Your part keeps the end turns of a servo motor's coils off the front face of its laminated stack, and guides them while a needle winds them.

Take the stack's face as zero, outward positive. The stack has twelve teeth, 2.5 mm wide, at every 30° from 0°; its slots reach radius 16 mm. Three 1.1 mm holes at radius 16.1 mm, at 0°, 150° and 210°, can locate you. Slot liners, 0.2 mm thick, stand 1.5 mm out of the slots and must not slide further. The turns lie between radius 10.9 and 15.75 mm; they build up 0.95 mm thick at the inner end and 2.25 mm at the outer.

The rotor, 19.2 mm across, slides through. Outside you have 34 mm diameter up to 4 mm from the stack's face; beyond that the front flange leaves only 33 mm. Resin is cast round everything later. The winding is class F, 155 °C. We make 20,000 motors a year, with one each.

Heat picks the resin: PPS-GF40 bears the class F winding and flows into thin walls. It is injection moulded in one piece.

Up to 1.6 mm the part repeats the stack's slot shape, so the liners' 1.5 mm ends lie on its flanks. There a shoulder overhangs them and stops them endwise.

Above each tooth a bridge, 2.9 mm wide and 2.1 mm high, carries the turns; its edges are rounded 0.4 mm for the wire. Inner guards, 3.8 mm wide and 3.2 mm high, cover the 3.05 mm that the winding reaches there. The outer guard is a closed ring, 33.6 mm across and 3.8 mm high. The outermost turns stand about 0.55 mm above it, and the resin holds those.

The inner ends stop at radius 10.05 mm, 0.45 mm clear of the rotor. Three 1 mm pegs, 1.4 mm long, fix the position until the coils clamp it.

The part in CadQuery (millimetres):

```python
"""Front insulator."""

from math import asin, cos, radians, sin, sqrt
import cadquery as cq

SLOTS = 12
TOOTH_W, TOOTH_NECK, SLOT_FLOOR, SLOT_CORNER_R, FLOOR_BEND_R = 2.5, 10.75, 16, 0.4, 12
PEG_D = 1
PEG_L = 1.4
PEG_R = 16.1
PEG_ANGLES = (0, 150, 210)
SLOT_PITCH = 360 / SLOTS
LINER_T = 0.2
SHOULDER_H = 1.6
INSULATOR_D = 33.6
GUARD_D = 33.3
BRIDGE_T = 2.1
BRIDGE_R = 0.4
FRONT_GUARD_H = 3.8
INNER_GUARD_R = 10.05
INNER_GUARD_W = 3.8
INNER_GUARD_H = 3.2
COIL_FROM = 10.9
COIL_TO = 15.75


def polar(r, angle):
    return r * cos(radians(angle)), r * sin(radians(angle))


def circle_of(r, angles):
    return [polar(r, a) for a in angles]


def beside_tooth(along, across):
    """A point of the slot that lies on +x, from its place along and across the tooth at +y."""
    a = radians(SLOT_PITCH / 2)
    return along * cos(a) + across * sin(a), along * sin(a) - across * cos(a)


def mirrored(half):
    return [*half, *[(x, -y) for x, y in half[::-1] if y]]


def slot_walls():
    """Half a slot, from the tooth's neck to the middle of its round floor."""
    side = TOOTH_W / 2
    arc = radians(SLOT_PITCH / 2) - asin(side / SLOT_FLOOR)
    return [
        beside_tooth(TOOTH_NECK, side),
        beside_tooth(sqrt(SLOT_FLOOR ** 2 - side ** 2), side),
        (SLOT_FLOOR / cos(arc), 0),
    ]


def tooth_cap(inner):
    """What an insulator has over one tooth, from the shoulder up: the bridge that the turns lie on, and the inner guard."""
    bridge, guard = (
        cq.Workplane("XY", origin=(start, 0, SHOULDER_H))
        .box(end - start, width, top - SHOULDER_H, centered=(False, True, False))
        .edges("|X and >Z")
        .fillet(BRIDGE_R)
        for start, end, width, top in (
            (COIL_FROM, SLOT_FLOOR, TOOTH_W + 2 * LINER_T, BRIDGE_T),
            (inner, COIL_FROM, INNER_GUARD_W, INNER_GUARD_H),
        )
    )
    return bridge.union(guard)


def around(shape, start=0):
    """One copy of a shape per slot, turned about z."""
    return (
        cq.Workplane("XY")
        .polarArray(0, start, 360, SLOTS)
        .eachpoint(lambda loc: shape.val().moved(loc))
    )


guard_height = FRONT_GUARD_H
inner = INNER_GUARD_R

slot = (
    cq.Workplane("XY")
    .polyline(mirrored(slot_walls()))
    .close()
    .extrude(SHOULDER_H)
    .edges("|Z")
    .edges(">>X[-2]")
    .fillet(SLOT_CORNER_R)
    .edges("|Z")
    .edges(">>X")
    .fillet(FLOOR_BEND_R)
)

tooth = cq.Workplane("XY", origin=(inner, 0, 0)).box(
    SLOT_FLOOR - 0.5 - inner, TOOTH_W, SHOULDER_H, centered=(False, True, False)
)

# outer guard
outer_guard = (
    cq.Workplane("XZ")
    .polyline([
        (COIL_TO, SHOULDER_H),
        (INSULATOR_D / 2, SHOULDER_H),
        (GUARD_D / 2, guard_height),
        (COIL_TO, guard_height),
    ])
    .close()
    .revolve(360, (0, 0), (0, 1))
)

pegs = (
    cq.Workplane("XY")
    .pushPoints(circle_of(PEG_R, PEG_ANGLES))
    .circle(PEG_D / 2)
    .extrude(-PEG_L)
)

result = (
    cq.Workplane("XY")
    .circle(INSULATOR_D / 2)
    .circle(SLOT_FLOOR - 1)
    .extrude(SHOULDER_H)
    .cut(around(slot, SLOT_PITCH / 2))
    .union(around(tooth))
    .union(outer_guard)
    .union(around(tooth_cap(inner)))
    .union(pegs)
)
```
